This is the front half of a posable toy's body. The toy should feel solid and carry its weight below the head, so mass is welcome here.

Datum: midway between the hips, on the seam; x toward the toy's right, y forward, z up.

- The rear half meets it at the seam. It brings one M2 x 6 thread-rolling screw at z 19, whose tip passes the seam by 4.7 mm, in a socket 4.4 mm wide and 0.3 deep.
- A plastic liner inside carries the joints and follows this part's inner face with 0.1 mm of play; at hips and shoulders it touches. It has 11.4 mm hip spheres at x ±13, centred 0.25 mm behind the seam, and on its roof at x +10, beside the seam, a gate stub that needs 0.5 mm of room.
- The liner shows at each waist within (8.6, 18.2), (15.3, 21.8), (23, 23), (23, 15.4).
- Passing out: 6 mm shoulder studs at z 28.7, a 5 mm neck stem, and 4 mm leg stems that swing 25° fore and aft, 15° outward and 1° inward.
- Arms pass 17.7 mm from the middle at shoulder height; the head sweeps down to z 36.5.
- Pulls of 70 N on the head or any limb, shared with the rear half.
- 50,000 a year.

Weight and a solid feel ask for metal, and 50,000 a year pays for a die, so this is a zinc die casting. The wall is 1.2 mm, with 2° of draft on the skin so that the half leaves the die toward its seam. Under the thighs it thins to 0.8 mm at the seam, at the inner edge of each leg slot, between the room for the hip sphere and the flat underside 6 mm below the hips. An underside only 5.4 mm below them would leave 0.2 mm there, too thin to fill surely. The rear half's designer is asked to lower its undersides by 0.6 mm, to the same 6 mm, so that the halves meet flush.

The liner does the bearing work. The openings only have to stay clear: 6.4 mm round the studs, 5.4 mm round the neck, and leg slots 0.1 mm clear of the stem's sweep on each side, which open further toward the seam. The waist windows are 0.1 mm larger all round at the seam than the liner that shows in them, and widen outward; at just the liner's size they would leave no play for paint and scatter. The rear half's designer is asked for the same 0.1 mm, so that the windows' edges meet.

The screw enters a 4.2 mm boss. Its cored hole narrows from 1.9 to 1.8 mm and ends 0.6 mm beyond the screw's tip. A 4.1 mm spigot, 0.3 mm high, centres the boss in the rear half's socket.

A small hollow under the roof clears the liner's gate stub and leaves 0.8 mm of zinc above it. Chest plates and a 15 mm belly disc stand 0.5 mm proud, so the decoration never thins the wall.

The model, in FreeCAD:

```python
"""Front torso. Here z counts from the toy's soles, 38.6 mm below the brief's datum."""

import math
import FreeCAD as App
import Part
from FreeCAD import Vector

REAR, FRONT = -1, 1  # the two sides of a seam; each shell's seam is its own plane y = 0
least_draft, zinc_draft = 0.6, 2
shut_draft = 4  # where the halves of a tool shut on each other
vestige = 0.5  # the room that a gate's stub needs
play = 0.1
large_boss = 4.2
short_screw = 6
zinc_pilot = 1.9  # at its mouth, and 1.8 at the tip of a thread-rolling M2 screw (DIN 7500)
well_floor = 1.3
boss_step = 0.3
hip_z = 38.6
shoulder_z = 67.3
hip_x = 13
hip_pitch = 25
hip_out = 15
hip_in = 1
neck_stem = 5
zinc_wall = 1.2
gate_notch = 3.6  # radius of the hollow that clears the liner's gate stub
torso_rows = [(z, -w, w, d, n) for z, w, d, n in (
    (36.9, 6, 3.5, 2.3), (37.9, 11, 7.8, 2.3), (40.5, 15.6, 11.8, 2.3), (44.5, 18.7, 14.2, 2.3), (50, 20.3, 15.2, 2.3), (55, 20.3, 15.3, 2.3),
    (61, 19, 14.8, 2.4), (67, 17.3, 13.7, 2.7), (71.5, 16.6, 12.3, 2.8), (74, 15.4, 10.2, 2.7), (74.9, 13, 7.4, 2.6))]
thigh_radius, thigh_drop, thigh_rise = 6.9, 6, 8  # the drop leaves 0.8 of zinc under the hip sphere's room, beside the leg slots
leg_stem = 4
torso_screw_z = 57.6
waist_window = [(8.6, 56.8), (15.3, 60.4), (23, 61.6), (23, 54)]
chest_plate = [(1, 62.5), (10, 61.5), (14, 65.5), (12, 70), (1, 68)]
belly_z, belly_d = 49, 15
relief = 0.5
stud_d = 6
stud_ring_x = 10


def sin(degrees):
    return math.sin(math.radians(degrees))


def cos(degrees):
    return math.cos(math.radians(degrees))


def tan(degrees):
    return math.tan(math.radians(degrees))


def polar(radius, degrees):
    return radius * cos(degrees), radius * sin(degrees)


def full_circle(degrees, fullness):
    """A point of the unit circle at fullness 2, and of nearly a square at 8."""
    return polar((abs(cos(degrees)) ** fullness + abs(sin(degrees)) ** fullness) ** (-1 / fullness), degrees)


def faired(rows, steps=16):
    """Many rows, on curves that pass through the given ones and never overshoot them."""
    runs = [math.hypot(b[0] - a[0], max(abs(v - u) for u, v in zip(a[1:4], b[1:4]))) for a, b in zip(rows, rows[1:])]
    rates = [[(v - u) / h for u, v in zip(a, b)] for a, b, h in zip(rows, rows[1:], runs)]
    slopes = [rates[0], *([2 * p * q / (p + q) if p * q > 0 else 0 for p, q in zip(a, b)] for a, b in zip(rates, rates[1:])), rates[-1]]
    return [tuple((1 + 2 * t) * (1 - t) ** 2 * a + t * (1 - t) ** 2 * h * p + t * t * (3 - 2 * t) * b + t * t * (t - 1) * h * q
                  for a, b, p, q in zip(rows[k], rows[k + 1], slopes[k], slopes[k + 1]))
            for k, h in enumerate(runs) for t in (i / steps for i in range(steps))] + [rows[-1]]


def interpolated(keys, values, key):
    k = next((i for i, other in enumerate(keys) if other > key), len(keys))
    k = min(max(k, 1), len(keys) - 1)
    t = (key - keys[k - 1]) / (keys[k] - keys[k - 1])
    return tuple(a + (b - a) * t for a, b in zip(values[k - 1], values[k]))


def spaced(points, count):
    """So many points at even steps along a dense line of them."""
    run = [0]
    for a, b in zip(points, points[1:]):
        run.append(run[-1] + math.dist(a[:4], b[:4]))
    return [interpolated(run, points, run[-1] * k / (count - 1)) for k in range(count)]


def shrunk(rows, inset):
    """The rows of the surface that lies that far inside."""
    profiles = []
    for column, inward in ((1, 1), (2, -1), (3, -1)):
        line = []
        for before, row, after in zip([rows[0], *rows], rows, [*rows[1:], rows[-1]]):
            rise, shift = after[0] - before[0], after[column] - before[column]
            step = inward * inset / math.hypot(rise, shift)
            if not line or row[0] - shift * step > line[-1][0]:
                line.append((row[0] - shift * step, row[column] + rise * step, row[4]))
        profiles.append(line)
    low, high = max(rows[0][0] + inset, *(p[0][0] for p in profiles)), min(rows[-1][0] - inset, *(p[-1][0] for p in profiles))
    keys = [[point[0] for point in p] for p in profiles]
    found = [[interpolated(k, p, low + (high - low) * (1 - cos(turn)) / 2) for k, p in zip(keys, profiles)] for turn in range(181)]
    return [(a[0], a[1], b[1], c[1], c[2]) for a, b, c in found]


def spline(points, first_way, last_way):
    """A cubic spline through the points, at even parameters, with these derivatives at its ends."""
    last = len(points) - 1
    poles = [points[0], points[0] + first_way * (1 / 3), *points[1:-1], points[-1] - last_way * (1 / 3), points[-1]]
    for sweep in range(40):  # each sweep brings the poles at least twice as close
        for k in range(2, last + 1):
            a = 1 / 4 if k == 2 else 1 / 6
            c = 1 / 4 if k == last else 1 / 6
            poles[k] = (points[k - 1] - poles[k - 1] * a - poles[k + 1] * c) * (1 / (1 - a - c))
    curve = Part.BSplineCurve()
    curve.buildFromPolesMultsKnots(poles, [4] + [1] * (last - 1) + [4], [float(k) for k in range(last + 1)], False, 3)
    return curve.toShape()


def sculpted(rows, side, inset, lean):
    """Half of a smooth body, on one side of its seam, lofted through rows along z and drafted all round."""
    rows = faired(rows)
    rows = spaced(shrunk(rows, inset) if inset else rows, 22)
    middle, half_height, past, wires = (rows[0][0] + rows[-1][0]) / 2, (rows[-1][0] - rows[0][0]) / 2, 0.3, []
    for z, x0, x1, depth, fullness in rows:
        fine = []
        for turn in range(181):
            across, out = full_circle(turn, fullness)
            y = (depth + past) * out - past
            fine.append(((x0 + x1) / 2 + across * ((x1 - x0) / 2 - y * tan(lean)), side * y, z - y * tan(lean) * (z - middle) / half_height))
        points = [Vector(*p) for p in spaced(fine, 21)]
        step = (points[1] - points[0]).Length
        ways = [(Vector(*fine[b]) - Vector(*fine[a])).normalize() * step for a, b in ((0, 1), (-2, -1))]
        wires.append(Part.Wire([spline(points, *ways), Part.LineSegment(points[-1], points[0]).toShape()]))
    return Part.makeLoft(wires, True, False, False, 8).common(one_side(side)).Solids[0]


def torso_skin(side, inset=0):
    return sculpted(torso_rows, side, inset, zinc_draft)


def one_side(side):
    return Part.makeBox(400, 100, 400, Vector(-200, min(side, 0) * 100, -200))


def frame(origin, x_dir, z_dir):
    return App.Placement(origin, App.Rotation(x_dir, z_dir.cross(x_dir), z_dir, "ZXY"))


def pin(x, z, d, side, start, end, taper):
    """A round feature, d across at start, that narrows toward end (widens, if taper is negative)."""
    length = abs(end - start)
    way = frame(Vector(x, side * start, z), Vector(0.6, 0, 0.8), Vector(0, side * (end - start) / length, 0))
    return Part.makeCone(d / 2, d / 2 - length * tan(taper), length).transformed(way.toMatrix())


def pad(corners, flip, side, start, end, taper):
    """The same for any convex outline in x and z."""
    near = [Vector(flip * x, side * start, z) for x, z in corners]
    far = []
    growth = -abs(end - start) * tan(taper)
    for before, corner, after in zip([near[-1], *near], near, [*near[1:], near[0]]):
        u, v = (corner - before).normalize(), (after - corner).normalize()
        far.append(corner + (u - v) * (growth / u.cross(v).Length) + Vector(0, side * (end - start), 0))
    return Part.makeLoft([Part.makePolygon([*points, points[0]]) for points in (near, far)], True, True)


def radial(x, z, slope, side, y=0):
    """A frame whose z axis lies along the seam, at that slope above +x."""
    return frame(Vector(x, y, z), Vector(0, -side, 0), Vector(cos(slope), 0, sin(slope)))


def rod(d, start, end, at):
    return Part.makeCylinder(d / 2, end - start, Vector(0, 0, start)).transformed(at.toMatrix())


def thighs(side, inset=0):
    radius = thigh_radius - inset
    foot = [(0, -thigh_drop), (math.sqrt(radius ** 2 - (thigh_drop - 0.15) ** 2), 0.15 - thigh_drop)] if not inset else [(0, -radius)]
    low = math.degrees(math.atan2(foot[-1][1], foot[-1][0]))
    corners = [Vector(r, 0, z) for r, z in (polar(radius, 8), (radius - 1.2, thigh_rise), (0, thigh_rise), *foot)]
    r, z = polar(radius, (low + 8) / 2)
    ball = Part.Arc(corners[-1], Vector(r, 0, z), corners[0]).toShape()
    profile = Part.Face(Part.Wire([*Part.makePolygon(corners).Edges, ball]))
    body = profile.revolve(Vector(0, 0, 0), Vector(0, 0, 1), 360)
    return [body.transformed(radial(s * hip_x, hip_z, 90, side, -side * 0.25).toMatrix()).common(one_side(side)) for s in (1, -1)]


def hip_slots(side, grow, taper):
    """The room that each leg's stem sweeps. In the liner its walls are the hip's stops; in the castings they stand clear, and widen toward the seam."""
    def outline(s, drop):
        outer, inner, end = (leg_stem / 2 / cos(angle) + drop * tan(angle) + grow for angle in (hip_out, hip_in, hip_pitch))
        flare = 2 * end * tan(taper)
        points = [Vector(s * (hip_x + x), side * y, hip_z - drop) for x, y in ((outer, end), (-inner, end), (-inner - flare, -end), (outer + flare, -end))]
        return Part.makePolygon([*points, points[0]])
    return [Part.makeLoft([outline(s, drop) for drop in (0.5, 8)], True, True) for s in (1, -1)]


def waist_windows(side):
    """Room for the liner. The taper starts so far behind the seam that it has opened the windows by the play there."""
    return [pad(waist_window, s, side, -play / tan(1), 18, -1) for s in (1, -1)]


def torso_seats(side):
    return [*hip_slots(side, play, shut_draft), rod(neck_stem + 0.4, 70, 76, radial(0, 0, 90, side)), *(rod(stud_d + 0.4, 15, 19, radial(0, shoulder_z, slope, side)) for slope in (0, 180))]


def torso_room(side):
    return torso_skin(side, zinc_wall).fuse(thighs(side, zinc_wall)).removeSplitter()


def gate_relief(side):
    """A hollow under the casting's roof, for the stub of the liner's gate."""
    top = torso_rows[-1][0] - zinc_wall - play + vestige
    return pin(side * stud_ring_x, top - gate_notch, 2 * gate_notch, side, 0, gate_notch / 2, zinc_draft)


def make_front_torso():
    casting = torso_skin(FRONT)
    raised = torso_skin(FRONT, -relief)
    for plate in (*(pad(chest_plate, s, FRONT, 17, 3, -zinc_draft) for s in (1, -1)), pin(0, belly_z, belly_d, FRONT, 17, 3, -zinc_draft)):
        casting = casting.fuse(plate.common(raised)).removeSplitter()
    casting = casting.fuse(thighs(FRONT)).removeSplitter()
    casting = casting.cut(torso_room(FRONT).cut(pin(0, torso_screw_z, large_boss, FRONT, 0, 16, -1.5)))
    for cutter in (*waist_windows(FRONT), *torso_seats(FRONT), gate_relief(FRONT)):
        casting = casting.cut(cutter)
    casting = casting.fuse(pin(0, torso_screw_z, large_boss - play, REAR, 0, boss_step, zinc_draft)).removeSplitter()
    casting = casting.cut(pin(0, torso_screw_z, zinc_pilot, FRONT, -boss_step, short_screw - well_floor + 0.6, least_draft))
    return casting.removeSplitter()


result = make_front_torso()
Part.show(result)
```
